The bottom and both ends of a watertight hull for a tracked robot. Datum: the ground 8 mm ahead of the drive axis, x forward, y left, z up, in mm.

- Fits between two side plates, 488 apart. Their outline runs (x, z) −78, 337; −78, 130; 1010, 130; 1245, 262; 1245, 337, with 10 mm corner radii.
- Rear wall (y, z): 22 mm buttons at 65, 250 and 80, 175; charging socket with 45 mm neck at −40, 257 and M4 screws 52 square; M4 at −115, 250; M16 × 1.5 at −110, 195, 115, 245 and 126, 188; M12 towing eye at 0, 160, threaded into a gusset behind.
- Front wall: M10 bolts at y ±75, z 318.
- Service opening 430 × 280 centred at x 225. A ring inside holds fourteen M6 threads on a 458 × 308 rectangle.
- Carries a 27 kg battery; wet, outdoors.
- 100 a year.

The hull has to stay tight in standing water, so I want no seam across its underside. One strip of 4 mm stainless 304, laser-cut and folded three times, makes rear wall, floor, sloping bow and front wall. Its long edges and top are then welded.

The inside bend radius is 6 mm, which gives 10 mm outside and follows the side plates' corners. The strip is 488 mm wide and lies between the sides.

All openings are cut in the flat. The buttons get 22.3 mm holes and the socket 46 mm. In 4 mm plate an M4 thread has more than five turns. M16 × 1.5 has under three, which is enough for light fittings that are sealed in their threads. The towing eye only passes through, in a 13 mm hole, because the gusset takes its pull. Neither this hole nor the two 11 mm ones in the front wall has a thread to seal it, and water would creep in past the shanks. So the eye's collar and the tow bar outside the front wall are bedded in flange sealant.

The service opening has 20 mm corners. Its fourteen screws pass 8 mm holes into the ring, so the floor needs no threads there. The laser leaves the opening's rim sharp, and hands reach in past it for service. So its lower edge is broken by 0.3 mm before the strip is folded.

CAD program (CadQuery, mm):

```python
"""Hull floor."""

import cadquery as cq


def corners_of(length, width, about=(0, 0)):
    return [(about[0] + i * length / 2, about[1] + j * width / 2) for i, j in ((-1, -1), (1, -1), (1, 1), (-1, 1))]


CLEAR = {3: 3.4, 4: 4.5, 5: 5.5, 6: 6.6, 8: 9, 10: 11, 12: 13, 16: 18}
GLAND_THREAD = 16
EDGE_BREAK = 0.3  # brushed onto the cut edge that a hand meets
HULL_REAR, HULL_FRONT, HULL_HALF, HULL_FLOOR, HULL_TOP = -78, 1245, 250, 130, 345
HULL_WALL, HULL_SIDE, HULL_BEND, RIM = 4, 6, 6, 8
RIM_Z, FLOOR_Z, HULL_INNER = HULL_TOP - RIM, HULL_FLOOR + HULL_WALL, HULL_HALF - HULL_SIDE
HULL_LINE = [(HULL_REAR, RIM_Z), (HULL_REAR, HULL_FLOOR), (1010, HULL_FLOOR), (HULL_FRONT, 262), (HULL_FRONT, RIM_Z)]
LID_LAP = 28
BELLY_X = 225
BELLY_OPENING = (430, 280)
BELLY_SIZE = [size + 2 * LID_LAP for size in BELLY_OPENING]
BELLY_SCREWS = [(i * (BELLY_SIZE[0] - LID_LAP) / 4, j * (BELLY_SIZE[1] - LID_LAP) / 6) for i in range(-2, 3) for j in (-3, -1, 1, 3) if abs(i) == 2 or abs(j) == 3]
STOP_BUTTON, POWER_BUTTON, CHARGE_SOCKET, TOW_EYE = (65, 250), (80, 175), (-40, 257), (0, 160)  # y, z on the rear wall
PANEL_HOLE, CHARGE_HOLE, CHARGE_SCREWS = 22.3, 46, corners_of(52, 52, CHARGE_SOCKET)  # 22 mm operators to IEC 60947-5-1
CHAIN_SCREW = (-115, 250)  # holds the chain of the charging socket's cap
REAR_GLANDS = [(-110, 195), (115, 245)]
BATTERY_GAUGE = (126, 188)
TOW_BAR_Z = 318
TOW_BAR_SPAN = 150

REAR_WALL = cq.Workplane("YZ", origin=(HULL_REAR + HULL_WALL, 0, 0))
FRONT_WALL = cq.Workplane("YZ", origin=(HULL_FRONT, 0, 0))
BELLY = cq.Workplane("XY", origin=(BELLY_X, 0, FLOOR_Z))


def drilled(body, plane, points, diameter):
    """Plain holes that go into the face at plane."""
    return body.copyWorkplane(plane).pushPoints(points).hole(diameter, HULL_WALL)


def make_hull_floor():
    # the bent sheet: the outer skin less the room inside it, which is open at the top
    room_line = [(HULL_REAR, HULL_TOP), *HULL_LINE[1:-1], (HULL_FRONT, HULL_TOP)]
    room = (
        cq.Workplane("XZ")
        .polyline(room_line).close()
        .offset2D(-HULL_WALL)
        .extrude(HULL_HALF, both=True)
        .edges("|Y and (not >Z)").fillet(HULL_BEND)
    )
    floor = (
        cq.Workplane("XZ")
        .polyline(HULL_LINE).close()
        .extrude(HULL_INNER, both=True)
        .edges("|Y and (not >Z)").fillet(HULL_BEND + HULL_WALL)
        .cut(room)
    )

    floor = drilled(floor, REAR_WALL, [STOP_BUTTON, POWER_BUTTON], PANEL_HOLE)
    floor = drilled(floor, REAR_WALL, [CHARGE_SOCKET], CHARGE_HOLE)
    floor = drilled(floor, REAR_WALL, CHARGE_SCREWS + [CHAIN_SCREW], 4)
    floor = drilled(floor, REAR_WALL, [TOW_EYE], CLEAR[12])  # sealed under the eye's collar
    floor = drilled(floor, REAR_WALL, REAR_GLANDS + [BATTERY_GAUGE], GLAND_THREAD)

    opening = (
        cq.Workplane("XY", origin=(BELLY_X, 0, FLOOR_Z))
        .rect(*BELLY_OPENING)
        .extrude(-HULL_WALL)
        .edges("|Z").fillet(20)
    )
    floor = floor.cut(opening)
    underside = floor.faces("<Z").val()
    floor = floor.newObject(underside.innerWires()[0].Edges()).chamfer(EDGE_BREAK)  # the opening's lower edge
    floor = drilled(floor, BELLY, BELLY_SCREWS, 8)

    tow_bar = [(side * TOW_BAR_SPAN / 2, TOW_BAR_Z) for side in (-1, 1)]
    return drilled(floor, FRONT_WALL, tow_bar, CLEAR[10])  # sealed under the tow bar


result = make_hull_floor()
```
